Where the lead leaves a stepping motor, this part closes the opening and holds the cable against a 20 N tug along the motor. It sits on the motor's right side, on a housing face 9 mm long measured from the stator's edge, with a window 14 mm wide. Two M1.6 threads, 3 mm deep, lie 9 mm either side of centre, 6.3 mm from that edge; the screws have 3.2 mm heads. A lead board 9.2 mm wide stands out 5.85 mm from the face, 5 to 5.8 mm from the edge. The 6 mm cable leaves toward the stator, 3.3 mm above the face. Its soft bush has a neck 7.4 mm wide and 1.6 mm long, then wings 10 mm wide, 5.5 mm high and 1.4 mm thick. The stage may not extend more than 13 mm from this face. Indoor use beside a hot motor; 2,000 a year, and more for the motor range.

The cable must be held without a clamp, so the cover traps the bush. Its front wall is 1.4 mm thick at the face and has a round-topped arch of 3.7 mm radius. The neck sits in the arch and the 10 mm wings catch behind the wall, so a tug ends there and not at the board.

Glass-filled PA6 keeps its stiffness near the warm motor. Moulding forms the room and the arch with one core, and the two mould halves part on the sole.

The flange is 23 x 9 mm, which covers the window with 4.5 mm to spare on each side and leaves room for the screws. A hood rises to 8 mm. Its 1.4 mm roof leaves 0.75 mm over the end of the board. The hood narrows from 17 to 11 mm, and its sides have draft. Open seats 3.4 mm across take the screw heads and leave 1.7 mm of plastic under them.

CAD program (build123d, mm):

```python
"""Outlet cover."""

import math
from build123d import *

CLEAR = {1.6: 1.8, 2: 2.4, 2.5: 2.9, 3: 3.4, 4: 4.5}  # clearance holes by thread
REAR_BELL_H = 9
CORE_DRAFT = 3
MOULD_DRAFT = 1
MOULD_R = 0.3
TONGUE_W = 9.2
COVER_W, COVER_T, COVER_WALL, COVER_CORNER = 23, 3.5, 1.4, 0.9
HOOD_H, HOOD_W, HOOD_TOP_W, HOOD_LIP, HOOD_LIP_T = 8, 17, 11, 0.8, 1.2
COVER_ROOM_W = 13
COVER_SCREW_SPAN = 18
COVER_SCREW_Y = 6.3
COVER_SEAT = 1.7
COVER_SINK = 3.4
CABLE_H = 3.3
NECK_R = 3.7
NECK_L = 1.6
WING_T = 1.4
BUSH_END = NECK_L + WING_T
UP = (Align.CENTER, Align.CENTER, Align.MIN)
STANDING = (Align.CENTER, Align.MIN)


def polar(radius, angle):
    return radius * math.cos(math.radians(angle)), radius * math.sin(math.radians(angle))


def lean(height, draft):
    return height * math.tan(math.radians(draft))


COVER_SCREWS = [(side * COVER_SCREW_SPAN / 2, COVER_SCREW_Y) for side in (-1, 1)]


def hood(front=0.0, proud=0.0):
    """A block with sloping shoulders on the cover's flange, from front to its rear face."""
    with BuildPart() as solid:
        for z, width in ((COVER_T, HOOD_W), (HOOD_H, HOOD_TOP_W)):
            with BuildSketch(Plane.XY.offset(z)):
                with Locations((0, (front + REAR_BELL_H) / 2)):
                    RectangleRounded(width + 2 * proud, REAR_BELL_H - front - 2 * lean(z, MOULD_DRAFT), MOULD_R)
        loft(ruled=True)
    return solid.part


def arch(radius, y0, y1):
    """A round-topped bar over the cable, from y0 to y1, with draft on its flanks."""
    shoulder = Vector(0, CABLE_H) + Vector(polar(radius, MOULD_DRAFT))
    foot = shoulder.X + lean(shoulder.Y, MOULD_DRAFT)
    with BuildPart() as bar:
        with BuildSketch(Plane.XZ.offset(-y1)):
            with BuildLine():
                crown = ThreePointArc(shoulder, (0, CABLE_H + radius), (-shoulder.X, shoulder.Y))
                Polyline(crown @ 1, (-foot, 0), (foot, 0), crown @ 0)
            make_face()
        extrude(amount=y1 - y0)
    return bar.part


def cover_room():
    """The inside of the outlet cover: a room for the lead board, and an arch through the front wall for the bush's neck."""
    with BuildPart() as room:
        for z, width in ((0, COVER_ROOM_W), (COVER_T, COVER_ROOM_W - 2 * lean(COVER_T, 2 * MOULD_DRAFT)), (HOOD_H - COVER_WALL, TONGUE_W + COVER_WALL)):
            side = lean(z, 2 * MOULD_DRAFT)
            with BuildSketch(Plane.XY.offset(z)):
                with Locations((0, REAR_BELL_H / 2)):
                    RectangleRounded(width, REAR_BELL_H - 2 * (COVER_WALL + side), 0.5)
        loft(ruled=True)
        fillet(room.edges().group_by(Axis.Z)[-1], MOULD_R)
        add(arch(NECK_R, -1, BUSH_END + MOULD_R))
    return room.part


COVER_FRONT = Plane((0, 0, 0), z_dir=(0, 1, -lean(1, CORE_DRAFT)))

with BuildPart() as cover:
    with BuildSketch() as flange:
        Rectangle(COVER_W, REAR_BELL_H, align=STANDING)
        fillet(flange.vertices().group_by(Axis.Y)[-1], 0.5)
        chamfer(flange.vertices().group_by(Axis.Y)[0], COVER_CORNER)
    extrude(amount=COVER_T, taper=MOULD_DRAFT)
    add(hood())
    add(hood(REAR_BELL_H - HOOD_LIP_T, HOOD_LIP))  # a lip along its rear edge
    split(bisect_by=COVER_FRONT)
    add(cover_room(), mode=Mode.SUBTRACT)
    with Locations(*[(x, y, COVER_SEAT) for x, y in COVER_SCREWS]):
        Cone(COVER_SINK / 2, COVER_SINK / 2 + lean(HOOD_H, MOULD_DRAFT), HOOD_H, align=UP, mode=Mode.SUBTRACT)
        Hole(CLEAR[1.6] / 2)

result = cover.part
```
